A laboratory shaker measures its true speed at a shaft, so that the controller can correct belt slip and notice a stall. Design the piece on the shaft that interrupts a light barrier. Heights in mm above the drive's base, radii from the shaft's axis.
- Shaft: 15 across. From height 3 upward it has a flat, 6.5 from the axis, that ends below in a ledge. A groove, 14.2 across, runs round it from height 3.5 to 5.5. It is reached from above only.
- Light barrier: its gap spans heights 5.5 to 10. The jaws reach in to radius 11, and the gap's back is at radius 17. Keep 1 clear. The barrier is put in from the side, after the piece is on the shaft.
- Speed: 300 to 1,500 rpm, for 10,000 hours, without slipping or creeping along the shaft.
- Fitted by hand, without tools.
- 3,000 a year.

Eight slots give 8 x 300 / 60 = 40 pulses a second even at the lowest speed. They are 4 mm wide, open at the edge, and reach in to radius 11 mm. That is as far as the jaws reach, so the beam is freed wherever it sits between them.

The disc is 30 mm across and 1.5 mm thick. It runs at height 7 to 8.5 mm, with 1.5 mm to the jaw on either side and 2 mm to the back of the gap.

The piece is moulded in black acetal, because it has to snap on. Its hub, 19 mm across, slides down the shaft until it stands on the ledge of the flat. There a ramped barb springs 0.3 mm deep into the groove.

A slit 1 mm wide runs over the piece's full height, from the bottom of one of the two slots opposite the flat into the bore. Without it, the hub would be a closed ring with a wall of 2 x 4 = 8 mm², which the shaft would have to stretch by 0.3 / 7.5 = 4%. Stretched so far, acetal pulls with about 50 N/mm², so the hub would grip the shaft with 2 x pi x 50 x 8 = 2,500 N in all. On the barb's ramp, 0.3 mm in 1.5 mm, and with a friction of 0.2, that would take a push of some 0.4 x 2,500 = 1,000 N, far too much for a hand.

With the slit, the hub bends open instead, by 0.3 mm on each side. Acetal has a modulus of about 2,700 N/mm², and hub and disc together have a second moment of area of some 25 mm⁴ at a mean radius of 8.8 mm. Each side then presses on the shaft with 4 x 2,700 x 25 x 0.3 / (pi x 8.8³) = 38 N, which takes a push of some 0.4 x 2 x 38 = 30 N. The slit lies within radius 11 mm, where the jaws do not reach, so it adds no pulse.

The D-shaped bore is 0.08 mm tighter than the shaft. The flat stops it from slipping, and the tight fit from rattling.

The model, in build123d:

```python
"""Speed disc."""

from build123d import *

collar_d = 15
collar_h = 24
flat_y = -6.5
flat_z = 3
disc_d = 30
disc_z = 7
disc_t = 1.5
groove_d = 14.2
groove_z = 4.5
slit_w = 1
CUT, O = Mode.SUBTRACT, [(0, 0)]


def rounds(places, d, z0, z1, draft=0, on=Plane.XY, mode=Mode.ADD):
    """Circles, extruded from z0 to z1: bosses or holes."""
    with BuildSketch(on.offset(z0)) as sketch:
        with Locations(*places):
            Circle(d / 2)
    extrude(sketch.sketch, z1 - z0, taper=draft, mode=mode)


def turned(*points):
    """A profile of (radius, z), revolved about z."""
    with BuildSketch(Plane.XZ) as sketch:
        Polygon(*points, align=None)
    revolve(sketch.sketch, Axis.Z)


def d_shape(d, flat):
    """A circle with a flat at y = -flat."""
    with BuildSketch() as sketch:
        Circle(d / 2)
        split(bisect_by=Plane.XZ.offset(flat), keep=Keep.BOTTOM)
    return sketch.sketch


with BuildPart() as disc:
    with BuildSketch(Plane.XY.offset(disc_z)):
        Circle(disc_d / 2)
        with PolarLocations(disc_d / 2, 8, 22.5):
            RectangleRounded(8, 4, 0.5, mode=CUT)
    extrude(amount=disc_t)
    rounds(O, collar_d + 4, disc_z, flat_z, 1)
    extrude(d_shape(collar_d - 0.08, -flat_y - 0.04).moved(Pos(0, 0, flat_z)), collar_h, mode=CUT)
    turned((collar_d / 2, groove_z - 0.9), (collar_d / 2, groove_z + 0.9), (groove_d / 2 + 0.1, groove_z + 0.6))  # barb, ramped so that it strips off the core
    with BuildSketch(Plane.XY.offset(flat_z)):  # slit from a slot opposite the flat into the bore, so that the hub bends open over the shaft
        with PolarLocations(disc_d / 4, 1, 67.5):
            Rectangle(disc_d / 2, slit_w)
    extrude(amount=collar_h, mode=CUT)

result = disc.part
```
